- Outer half of the hinge at which a drone's arm folds sideways by 108°.
- Datum: the joint face, on the arm's axis; z points outward, y to the hinge side.
- Arm tube: 27 mm bore, 30 mm outside, starts at z = 25; rivets at z = 59, top and bottom.
- Inner half: 33.2 mm across, with an 11.2 mm fork round an upright 5 mm pin at y = 10. The pin must sit tight here.
- Lock sleeve: 33.4 mm bore, slides over this half. Its 30° cone narrows to 30.3 mm at z = 25 and pulls inward.
- O-ring, 30.5 × 1.5 mm, at z = 20.5, drags in the sleeve.
- Leads: a liner 20 mm outside, 14 mm long, centred at y = -5.
- Load: 115 N upward at z = 338. Unlocked, the outer arm of about 1 kg hangs on the pin.
- Spray, grit; 1,800 a year.

Locked, the joint carries 115 × 0.338 = 39 N m. The inner half's face and the sleeve's cone take that, not the pin. Unlocked, the arm hangs on a lug with only 2.5 mm of metal round its pin hole, so I choose 7075-T6.

Most of the piece is round, so it is turned from bar. The 33.2 mm collar ends in a 30° cone that meets the sleeve's. Behind it a 26.8 mm spigot runs 42 mm into the tube, with 0.1 mm all round for adhesive. Where it leaves the tube it sees 36 N m over 772 mm³, or 47 MPa.

Milling leaves the 11 mm lug. Beyond the pin, the face is cut back at 54°, half the folding angle, so that a matching cut on the other half gives a flat stop. The way for the leads ends 2.5 mm from the pin. Anodising protects the cone from the sliding sleeve.

CAD program (CadQuery, mm):

```python
"""Fold tip."""

import math
import cadquery as cq

SIDES = (-1, 1)
FOLD_ANGLE = 108
COLLAR_D, SPIGOT_D, SPIGOT_BORE = 33.2, 26.8, 23.5
WAY_D, WAY_Y, WAY_L, WEB_L = 20, -5, 14, 12  # the way for leads and hose lies across from the pin, so that they bend widely
TIP_SHOULDER, TIP_END, TIP_RIVET = 25, 67, 59
CONE_ANGLE, CONE_END_D = 30, 30.3  # the sleeve's seat on the tip
PIN_Y = 10
PIN_D = 5
LUG_R = 5
LUG_W = 11
LUG_LEAD_IN = 0.6
LUG_CLEAR_Y = 3
FORK_DEPTH = 5.2
DRAG_RING_Z = 20.5
DRAG_GROOVE_D, DRAG_GROOVE_W = 30.7, 2.1  # squeezes it by a tenth
LOCK_D = 35
RIVET_HOLE = 3.3


def tan(degrees):
    return math.tan(math.radians(degrees))


CONE_START = TIP_SHOULDER - (COLLAR_D - CONE_END_D) / 2 / tan(CONE_ANGLE)
TIP_OUTSIDE = [(COLLAR_D / 2, CONE_START), (CONE_END_D / 2, TIP_SHOULDER), (SPIGOT_D / 2, TIP_SHOULDER), (SPIGOT_D / 2, TIP_END - 0.5), (SPIGOT_D / 2 - 0.5, TIP_END)]
TIP_INSIDE = [(SPIGOT_BORE / 2 + 0.5, TIP_END), (SPIGOT_BORE / 2, TIP_END - 0.5), (SPIGOT_BORE / 2, WEB_L)]
TIP_GROOVE = (DRAG_RING_Z - DRAG_GROOVE_W / 2, DRAG_RING_Z + DRAG_GROOVE_W / 2)


def lug_blank():
    """The part of the collar that stands round the pin."""
    return (
        cq.Workplane("YZ", origin=(-COLLAR_D / 2, PIN_Y, 0))
        .circle(LUG_R)
        .extrude(COLLAR_D)
        .intersect(cq.Workplane("XY").cylinder(4 * LUG_R, COLLAR_D / 2))
    )


def shape_hinge(body, lug, out, flank):
    """Gives the half its mitre, its knuckle, the way for the leads and a lead-in at each flank; its collar lies toward out."""
    mitre = (
        cq.Workplane("YZ")
        .polyline([(PIN_Y, 0), (LOCK_D, 0), (LOCK_D, out * (LOCK_D - PIN_Y) * tan(FOLD_ANGLE / 2))])
        .close()
        .extrude(LOCK_D, both=True)
    )
    way = cq.Workplane("XY").center(0, WAY_Y).circle(WAY_D / 2).extrude(out * WAY_L)
    body = body.cut(mitre).union(lug).cut(way)
    for s in SIDES:
        lead_in = [(s * flank, out * (LUG_LEAD_IN - LUG_R)), *[(s * flank + e * LUG_R, out * (LUG_LEAD_IN - 2 * LUG_R)) for e in SIDES]]
        body = body.cut(cq.Workplane("XZ").polyline(lead_in).close().extrude(COLLAR_D, both=True))
    return body


near, far = TIP_GROOVE
groove = [(COLLAR_D / 2, near), (DRAG_GROOVE_D / 2, near), (DRAG_GROOVE_D / 2, far), (COLLAR_D / 2, far)]
tip = (
    cq.Workplane("XZ")
    .polyline([(0, WEB_L), (0, 0), (COLLAR_D / 2, 0), *groove, *TIP_OUTSIDE, *TIP_INSIDE])
    .close()
    .revolve(360, (0, 0), (0, 1))
)
tip = shape_hinge(tip, lug_blank(), 1, LUG_W / 2)

# room for the fork
room = (
    cq.Workplane("XY")
    .box(COLLAR_D, COLLAR_D, 2 * FORK_DEPTH, centered=(False, False, True))
    .edges("|Z and <X and <Y")
    .fillet(2.5)
    .translate((LUG_W / 2, LUG_CLEAR_Y, 0))
)
tip = tip.cut(room).cut(room.mirror("YZ"))

pin_start = (-LUG_W / 2, PIN_Y, 0)
pin_hole = cq.Workplane("YZ", origin=pin_start).circle(PIN_D / 2).extrude(LUG_W + 3)
countersink_r = (PIN_D + 0.6) / 2
countersink = cq.Workplane(obj=cq.Solid.makeCone(countersink_r, 0, countersink_r, cq.Vector(*pin_start), cq.Vector(1, 0, 0)))
rivet_holes = cq.Workplane("YZ", origin=(-SPIGOT_D, 0, TIP_RIVET)).circle(RIVET_HOLE / 2).extrude(2 * SPIGOT_D)

result = tip.cut(pin_hole).cut(countersink).cut(rivet_holes)
```
